A grinding spindle hangs under a plate and can be swung ±15° by hand before it is locked. Design the pin it swings on.

Heights are from the underside of the lower plate, the swivel arm.
- The arm is 14.5 mm thick, with a reamed 20 mm hole.
- The fixed plate lies on it, from 14.5 to 29 mm. It holds a bronze bush, 30 mm bore, 36 mm outside.
- Above the fixed plate there are 40 mm of free height; below the arm, 35 mm to the wheel.

The arm and spindle weigh 52 kg. Three separate lock screws hold the angle during work, so the pin sees at most about 0.5 kN downward and slow turning. The arm must come off from below. Grinding dust. Quantity: five a year.

The pin should turn with the arm and run in the bronze, so it has three steps, turned from C45 in one chucking to keep them concentric.

- A 19.98 mm spigot fits the arm. It ends 0.5 mm inside the arm's underside, so a washer and an M8 screw from below pull the arm against the next shoulder.
- A 29.92 mm journal runs in the bush with 0.08 mm of play. It is 14.6 mm long in a 14.5 mm plate, so tightening the M8 screw does not jam the swivel.
- A 48 mm collar, about 6 mm thick, rests on the fixed plate outside the 36 mm bush. The hanging load goes into steel and cannot push the bush out.

The M8 thread is 20 mm deep. Removing that one screw frees the arm from the pin. A fully round collar gives nothing to hold the pin by. Once the screw's clamping force is gone, friction under the collar resists at most about 1.6 N·m (0.5 kN × 0.15 × 21 mm), and a thread stiff with threadlocker or dust can turn the pin with the screw. So two flats are milled on the collar, 41 mm across, for a spanner above the fixed plate; they still leave 2.5 mm of rim outside the bush.

The part in FreeCAD (millimetres):

```python
"""Pivot."""

import FreeCAD as App
import Part
from FreeCAD import Vector

GRINDING = 0.5
HEAD_T = 15 - GRINDING
PIVOT_D = 30
Z = Vector(0, 0, 1)
PITCH = {3: 0.5, 4: 0.7, 5: 0.8, 6: 1, 8: 1.25, 10: 1.5, 12: 1.75, 16: 2}


def tap_drill(d):
    return round(d - PITCH[d] + 0.001, 1)


def turned(outline):
    """The solid of revolution about Z whose half section has the corners (r, z)."""
    points = [Vector(r, 0, z) for r, z in outline]
    face = Part.Face(Part.makePolygon(points + points[:1]))
    return face.revolve(Vector(0, 0, 0), Z, 360)


def tapped(d, z, depth):
    """The cutter for a blind tapped hole that goes up from z."""
    r = tap_drill(d) / 2
    end = depth + 3 * PITCH[d]
    return turned([
        (0, z),
        (d / 2, z),
        (d / 2, z + depth),
        (r, z + depth),
        (r, z + end),
        (0, z + end + 0.6 * r),
    ])


PIVOT_SPIGOT = 20
PIVOT_FLATS = 41  # a spanner holds the collar here while the screw is turned

edge = 0.5
spigot_r = (PIVOT_SPIGOT - 0.02) / 2
pivot_r = (PIVOT_D - 0.08) / 2
collar_r = 48 / 2
bottom = 0.5
collar_z = 2 * HEAD_T + 0.1
top = 2 * HEAD_T + 6

part = turned([
    (0, bottom),
    (spigot_r - edge, bottom),
    (spigot_r, bottom + edge),
    (spigot_r, HEAD_T),
    (pivot_r - edge, HEAD_T),
    (pivot_r, HEAD_T + edge),
    (pivot_r, collar_z),
    (collar_r - edge, collar_z),
    (collar_r, collar_z + edge),
    (collar_r, top - edge),
    (collar_r - edge, top),
    (0, top),
])

# only the collar is wide enough to be cut
flats = Part.makeBox(PIVOT_FLATS, 2 * PIVOT_FLATS, 2 * PIVOT_FLATS,
                     Vector(-PIVOT_FLATS / 2, -PIVOT_FLATS, -PIVOT_FLATS))
part = part.common(flats)

result = part.cut(tapped(8, bottom, 20))
Part.show(result)
```
